Design the lid of a side brush's gearbox, on a robot vacuum. It closes a greased tub from above and carries the motor. Datum: the brush axis, x toward the motor, heights from the tub's rim.

The tub's inside is rounded, radius 14.3 about the brush axis and 12.3 about x = 43, with straight sides between. Its flange reaches 2.2 beyond that inside. Its three screw ears, 7 wide with round ends, are at (-20.3, 0) and (26, ±19.3), for 2.9 screws. Two fixed 2 mm gear pins stand at x = 16 and 29.5 and end 0.7 above the rim; the gears on them end 4.6 and 1.1 below it. At the brush axis the output gear has an open bore, about 4.2 across at the top and 4.05 at 6 below the rim, and needs steadying there.

The motor sits on top at x = 43: 24.4 across, 34 g, nose 6.2, two M2 threads 17 apart across x. In a jam the first pin sees about 10 N, shared with the tub. 60,000 a year.

Gear centres matter most here, so the motor, both pins' upper ends and the output gear's guide all sit in one ABS moulding. The plate is 2 thick and follows the tub's flange and ears.

A lip 1.1 wide and 1 deep fits inside the tub with 0.15 of clearance. It places the cover and helps keep the grease in; it is left out along the sides from x = 20 to 48.

Two bosses, 4 across, reach down to 4.4 and 0.9 below the rim. Each ends 0.2 above its gear, which has 0.3 of play with the 0.1 over the tub's seat, and its blind 2.05 hole holds the pin's end, so a jam loads the pin between two supports and doesn't bend it as a cantilever. A spigot 3.8 across goes 6 down into the output gear's bore and steadies its top.

The motor's nose locates in a 6.3 hole, with 2.2 holes for its screws. Everything draws straight up and down, so the mould needs no slides.

The part in CadQuery (millimetres):

```python
"""Brush cover. Here z = 0 is the floor under the robot, and the tub's rim is at z = 28.4."""

from math import acos, cos, degrees, radians, sin, tan
import cadquery as cq

SIDES = (1, -1)  # left, right
RIB_DRAFT = 0.6
CLEAR = {2.2: 2.4, 2.6: 2.9, 2.9: 3.2}
FAST_STAGE, SLOW_STAGE = (0.5, 12, 42), (0.5, 12, 52)
BRUSH_PINS = [SLOW_STAGE[0] * sum(SLOW_STAGE[1:]) / 2 + k * FAST_STAGE[0] * sum(FAST_STAGE[1:]) / 2 for k in range(3)]
DRIVE_TOP_Z = 28.4
DRIVE_T = 2
DRIVE_EARS = [(-20.3, 0), (26, 19.3), (26, -19.3)]
GEAR_ZS = (16.3, 19.8)
MOTOR_320_PITCH = 17


def lean(height, angle):
    return height * tan(radians(angle))


def polar(r, angle, x=0, y=0):
    return x + r * cos(radians(angle)), y + r * sin(radians(angle))


def spun(profile, spots):
    """A profile of (r, z) points, turned about Z at each spot."""
    shape = cq.Workplane("XZ").polyline(profile).close().revolve(360, (0, 0, 0), (0, 1, 0)).val()
    return cq.Workplane("XY").pushPoints(spots).eachpoint(lambda loc: shape.moved(loc))


def bosses(spots, d, root, tip):
    """Round and drafted, d across at the tip."""
    return spun([(0, root), (d / 2 + lean(abs(tip - root), RIB_DRAFT), root), (d / 2, tip), (0, tip)], spots)


def holes(spots, d, mouth, floor, lead_in=0.3):
    """Cored holes with a lead-in at the mouth."""
    way, r = (1 if floor > mouth else -1), d / 2
    return spun([(0, mouth), (r + lead_in, mouth), (r, mouth + way * lead_in), (r, floor), (0, floor)], spots)


def drive_plan(grow=0):
    a, b, far = 14.3 + grow, 12.3 + grow, BRUSH_PINS[2]
    turn = degrees(acos((a - b) / far))
    return (
        cq.Workplane("XY", origin=(0, 0, DRIVE_TOP_Z))
        .moveTo(*polar(a, turn))
        .threePointArc((-a, 0), polar(a, -turn))
        .lineTo(*polar(b, -turn, far))
        .threePointArc((far + b, 0), polar(b, turn, far))
        .close()
    )


def drive_flange():
    flange = drive_plan(2.2).extrude(DRIVE_T)
    for ear, a in zip(DRIVE_EARS, (180, 90, -90)):
        flange = flange.union(
            cq.Workplane("XY", origin=(0, 0, DRIVE_TOP_Z))
            .center(*polar(-3.5, a, *ear))
            .slot2D(14, 7, a)
            .extrude(DRIVE_T)
        )
    return flange


GEAR_PINS = [(x, 0) for x in BRUSH_PINS[:2]]


def make_brush_cover():
    # It carries the motor, and a spigot for the output gear
    top, motor = DRIVE_TOP_Z + DRIVE_T, BRUSH_PINS[2]
    lip = (
        drive_plan(-0.15)
        .extrude(-1)
        .cut(drive_plan(-1.25).extrude(-1))
        .cut(
            cq.Workplane("XY")
            .box(motor + 5 - 20, 40, 4, centered=(False, True, True))
            .translate((20, 0, DRIVE_TOP_Z))
        )
    )
    cover = drive_flange().union(lip)
    for spot, z in zip(GEAR_PINS, GEAR_ZS):
        cover = cover.union(bosses([spot], 4, DRIVE_TOP_Z, z + 7.7))
        cover = cover.cut(holes([spot], 2.05, z + 7.7, top - 1, 0.1))
    return (
        cover.union(bosses([(0, 0)], 3.8, DRIVE_TOP_Z, DRIVE_TOP_Z - 6))
        .cut(holes([(motor, 0)], 6.3, top, DRIVE_TOP_Z))
        .cut(holes([(motor, s * MOTOR_320_PITCH / 2) for s in SIDES], 2.2, top, DRIVE_TOP_Z))
        .cut(holes(DRIVE_EARS, CLEAR[2.9], DRIVE_TOP_Z, top))
    )


result = make_brush_cover()
```
